Two parallel side plates, each 2 mm thick, form the thigh of a walking robot. They are 38.4 mm apart inside, and one of them sits on freely turning discs, so it can't resist twist unless something ties it to the other. That tie is this part. When a foot snags, it passes up to 6.6 N m from plate to plate, about the axis square to them. Servos sweep close by on both sides and leave a space of about 8 x 22 mm between them. The plates are fitted one after the other, from outside. Thirty a year, used indoors.

The tie works as a short bar in torsion. A 6 x 20 mm section fits the space between the servos, and 6.6 N m over it gives about 34 MPa of shear, which is low for 6061-T6.

That section can be bought as flat bar. It is sawn to length, and only the ends are machined: faced to 38.4 mm, drilled and tapped. Both ends are alike, so one program does either.

A single screw at each end would let the plate turn about it. Two M3 threads stand 14 mm apart, which makes 6.6 N m into about 470 N across each screw. They are 8 mm deep, so M3 x 8 screws through the 2 mm plates get 6 mm of thread. Around each thread 1.5 mm of wall remains in the bar's thickness, so M3 is as large as I would go.

The part in FreeCAD (millimetres):

```python
"""Femur spacer."""

import FreeCAD as App
import Part
from FreeCAD import Vector

Z = Vector(0, 0, 1)
PITCH = {2: 0.4, 2.5: 0.45, 3: 0.5, 4: 0.7}
SERVO_D = 34
FACE = SERVO_D / 2
HORN_T = 2
IDLER_FLOAT = 0.4
SPAN, BACK_SPAN = FACE + HORN_T, FACE + IDLER_FLOAT + HORN_T  # from the servo's middle to the faces of horn and idler
SPACER_T = 6
SPACER_W = 20
SPACER_L = SPAN + BACK_SPAN
SPACER_PITCH, SPACER_TAP = 14, 8
SPACER_HOLES = [(0, j * SPACER_PITCH / 2) for j in (-1, 1)]

# Ties the two plates, so that they take the leg's twist as a couple between horns and idlers
spacer = Part.makeBox(SPACER_T, SPACER_W, SPACER_L, Vector(-SPACER_T / 2, -SPACER_W / 2, -SPACER_L / 2))
for x, y in SPACER_HOLES:
    for j in (-1, 1):
        mouth = Vector(x, y, j * SPACER_L / 2)
        spacer = spacer.cut(Part.makeCylinder(1.5, SPACER_TAP, mouth, Z * -j))  # M3
        spacer = spacer.cut(Part.makeCylinder((3 - PITCH[3]) / 2, SPACER_TAP + 2, mouth, Z * -j))

result = spacer
Part.show(result)
```
